A torch cable runs through the middle of a robot's wrist, right past a greased bevel gear. Something must line the way for the cable and keep the grease in.

Datum: the gear room's floor, on the gear's axis. The floor is 4 mm thick with a 36 mm hole, and the cable enters from its far side, often at a slant. The gear turns up to 205° each way at 629°/s. Its face is 10 mm above the floor, give or take 0.1 mm for the shim that sets its mesh, and its bore is 36 mm and 9.7 mm long. Six M3 screw heads stand 3 mm out of that face on a 43 mm circle, and round them hangs the toothed rim, 50 mm across inside. Your part turns with the gear. An O-ring of 39 mm bore and 2 mm cord is to seal against the floor.

Leave at least 27 mm clear for the cable. It slides and flexes all day. 1,500 a year.

Since the cable rubs on it and an O-ring turns with it, the material should be slippery, and grease mustn't harm it. Acetal meets both, and turning from tube suits a plain round part at this volume.

The upper end is 36.08 mm across and pressed 9 mm into the gear's bore. A small shoulder stops it on the gear's face. The bore is 30 mm, which leaves a wall of 3 mm.

A collar, 46 mm across, stands 1.7 mm above the floor. It squeezes the 2 mm O-ring by 15 %, or 10 to 20 % depending on the gear's shim, enough to hold grease without much drag. A step of 39 mm keeps the ring centred.

Below, the nose runs through the floor's hole with 0.3 mm of play all round and 3 mm beyond it, which keeps the cable off the hole's metal edge. Its mouth flares from 30 to 34 mm, for a cable that comes in at a slant.

The model, in OpenSCAD:

```openscad
// Gear sleeve. Z runs along the gear's axis, from the floor toward the gear; the gear room's floor lies at z = 14.

$fn = 96;

WRIST_FLOOR = [10, 14];

// An outline of [r, z], in which a third number breaks that corner.
function chamfered(profile) = [
    for (i = [0 : len(profile) - 1])
        let (n = len(profile), corner = profile[i], c = [corner[0], corner[1]])
            if (len(corner) == 2)
                c
            else
                for (other = [profile[(i + n - 1) % n], profile[(i + 1) % n]])
                    let (o = [other[0], other[1]])
                        c + (o - c) * corner[2] / norm(o - c)
];

// Revolves an outline of [r, z] about Z.
module turn(profile) {
    rotate_extrude()
        polygon(chamfered(profile));
}

FLANGE_END = 34;
GEAR_WEB = 24;
SLEEVE_NOSE = WRIST_FLOOR[0] - 3;
SLEEVE_COLLAR = WRIST_FLOOR[1] + 1.7;
GEAR_SLEEVE = [
    [15, SLEEVE_NOSE + 4],
    [15.4, SLEEVE_NOSE + 1.6],
    [16.2, SLEEVE_NOSE + 0.4],
    [17, SLEEVE_NOSE],
    [17.7, SLEEVE_NOSE, 0.4],
    [17.7, WRIST_FLOOR[1] + 0.4],
    [19.5, WRIST_FLOOR[1] + 0.4],
    [19.5, SLEEVE_COLLAR],
    [23, SLEEVE_COLLAR, 0.3],
    [23, 19, 0.3],
    [18.5, 19],
    [18.5, GEAR_WEB],
    [18.04, GEAR_WEB],
    [18.04, FLANGE_END - 1, 0.3],
    [15, FLANGE_END - 1, 2]
];

turn(GEAR_SLEEVE);
```
